Spinning air throws water against the wall of a filter bowl, and the water collects at the bottom. Design the part that keeps the swirl away from that water and also holds the filter element in place.

The datum is the element's lower end. The element is a porous bronze tube, 24 mm outside and 18 mm inside; it must be held central and covered at this end. An M8 × 1.25 stud comes down its axis and ends 7 mm below the datum. The part is tightened and removed by the fingers whenever the element is changed.

The bowl's bore is about 34.7 mm where the part can shield the water, around 10 mm down, and its floor is 51 mm down. Water must still run down the wall. There is no load beyond finger tightening. Expect water, traces of compressor oil and 5 to 60 °C. Yearly need: 100,000.

Water comes down the wall, so the shield covers the middle and leaves the edge open. It is a sloping skirt 32 mm across, with a gap of about 1.3 mm all round. Its top falls outward at 20°, so drops landing on it run to the wall.

Above it a 27 mm disc closes the end of the 24 mm element. A ring 2 mm high, 17.7 mm across at its foot, enters the 18 mm bore and centres it.

The M8 thread is blind and 8 mm deep. The 7 mm stud cannot bottom before the element is clamped, and unfiltered air cannot enter along the thread.

Acetal stands water and oil, and finger tightening asks little of it. The part is injection-moulded, with a threaded core that unscrews. Between disc and skirt it narrows to 12.4 mm. That keeps 2.2 mm of wall round the thread, where a solid block would be thick and sink as it cooled.

The model, in CadQuery:

```python
"""Baffle. Keeps the sump still. Origin under the element."""

import cadquery as cq

ELEMENT_BORE = 18
BAFFLE_M = 8
BAFFLE_L = 8

r, spigot = BAFFLE_M / 2, ELEMENT_BORE / 2 - 0.15
profile = [
    (0, -BAFFLE_L), (r, -BAFFLE_L), (r, 0),
    (spigot - 1.5, 0), (spigot - 1.3, 2), (spigot - 0.15, 2), (spigot, 0),
    (13.5, 0), (13.5, -2), (6.2, -2.4), (6.2, -5),
    (16, -8.6), (16, -10), (14.5, -10), (6.3, -7.2),
    (6, -BAFFLE_L - 2), (0, -BAFFLE_L - 2),
]

result = cq.Workplane("XZ").polyline(profile).close().revolve(360, (0, 0), (0, 1))
```
